Make the piece that clamps a pushed-in wire in a mains terminal; 300,000 a year, three in every fan.

- It lives inside a metal U: 8.5 mm between the legs, 4.5 mm wide, 13.7 mm from the inside of the base to the leg tips. Take x = 0 midway between the legs.
- A bare wire of 0.75 to 1.5 mm² comes from the open end at x = 3.1. It must push in by hand and be pressed against the leg at x = 4.25 with roughly 8 N.
- Pulling the wire must not release it. A screwdriver blade beside the wire, pushing the same way as the wire goes in, must.
- The blade must not overbend the piece.
- Nothing else holds it in the U, apart from a roof over the open end and plastic walls, 4.7 to 5 mm apart, along its two open sides.
- Air at -10 to 50 °C, damp at times. It must not rust.

The spring must brace itself, so its straight back lies along one leg of the U and it fills the full 13.7 mm from the base to the leg tips. When free, it turns through 143° at its upper end and 150° at its lower end.

From the upper bend a leg about 10.5 mm long slants down across the U to the far side. A wire going in pushes it aside. A wire pulled out drags the tip tighter against it. The lower bend ends in a foot 4.3 mm long that slants up under the leg and stops it when a screwdriver presses.

I use 301 spring strip, 0.35 x 4.4 mm, which doesn't rust and fits the 4.5 mm width. It is cropped and bent in a press tool. The inner bend radius is 1.4 mm, four thicknesses, as hard strip needs.

The model shows the spring free, as it leaves the press tool. With the upper bend at 150° too, the tip just touches the far side of the U, and that misses the 8 N: a wire 1.0 to 1.4 mm thick bends the leg only by its own thickness, which at about 3.7 N/mm gives 3.6 to 5.1 N. So the leg stands 7° further open, with the upper bend at 143°. That preloads the tip by 0.95 mm. Opening it by 4° isn't enough: the preload is then 0.56 mm, and the wire gets only 6 to 7 N. The free spring is wider than the U, so its leg must be held in by about 1 mm while it is put in.

With 0.95 mm of preload I estimate 7 to 9 N on the wire, and about 1,350 MPa in the bend with the leg at its stop. Both need a test. The strip must be ordered with a tensile strength of at least 1,700 MPa, so that the screwdriver doesn't bend it for good.

The model, in OpenSCAD:

```openscad
// Clamp spring.

$fn = 96;

CONTACT_T = 0.8;
CONTACT_GAP = 8.5;
CONTACT_H = 14.5;
SPRING_T = 0.35;
SPRING_W = 4.4;
SPRING_R = 1.4;
SPRING_FOOT = 4.3;
SPRING_BEND = 150;
FREE_BEND = SPRING_BEND - 7;  // the upper bend, until the U presses the leg in
SPRING_OUT = SPRING_R + SPRING_T;
SPRING_X = SPRING_OUT - CONTACT_GAP / 2;
SPRING_BACK = CONTACT_H - CONTACT_T - 2 * SPRING_OUT;
SPRING_LEG = (CONTACT_GAP / 2 - SPRING_X + SPRING_OUT * cos(SPRING_BEND)) / sin(SPRING_BEND);

function polar(r, a) = r * [cos(a), sin(a)];

function arc(centre, r, start, sweep) =
    let (n = ceil($fn * abs(sweep) / 360))
    [for (i = [0 : n]) centre + polar(r, start + sweep * i / n)];

function reverse(points) = [for (i = [len(points) - 1 : -1 : 0]) points[i]];

// One face of the strip, from the end of the leg round both bends to the end of the foot
function side(r) =
    let (
        upper = arc([0, 0], r, 180 - FREE_BEND, FREE_BEND),
        lower = arc([0, -SPRING_BACK], r, 180, SPRING_BEND)
    )
    concat(
        [upper[0] + polar(SPRING_LEG, 90 - FREE_BEND)],
        upper,
        lower,
        [lower[len(lower) - 1] + polar(SPRING_FOOT, SPRING_BEND - 90)]
    );

// Its origin is the centre of the upper bend; the leg presses the wire on the contact, and the upturned foot stops the leg.
// Drawn free: the U presses the leg in, which preloads its tip
module spring() {
    rotate([90, 0, 0])
        linear_extrude(height = SPRING_W, center = true)
            polygon(concat(side(SPRING_OUT), reverse(side(SPRING_R))));
}

spring();
```
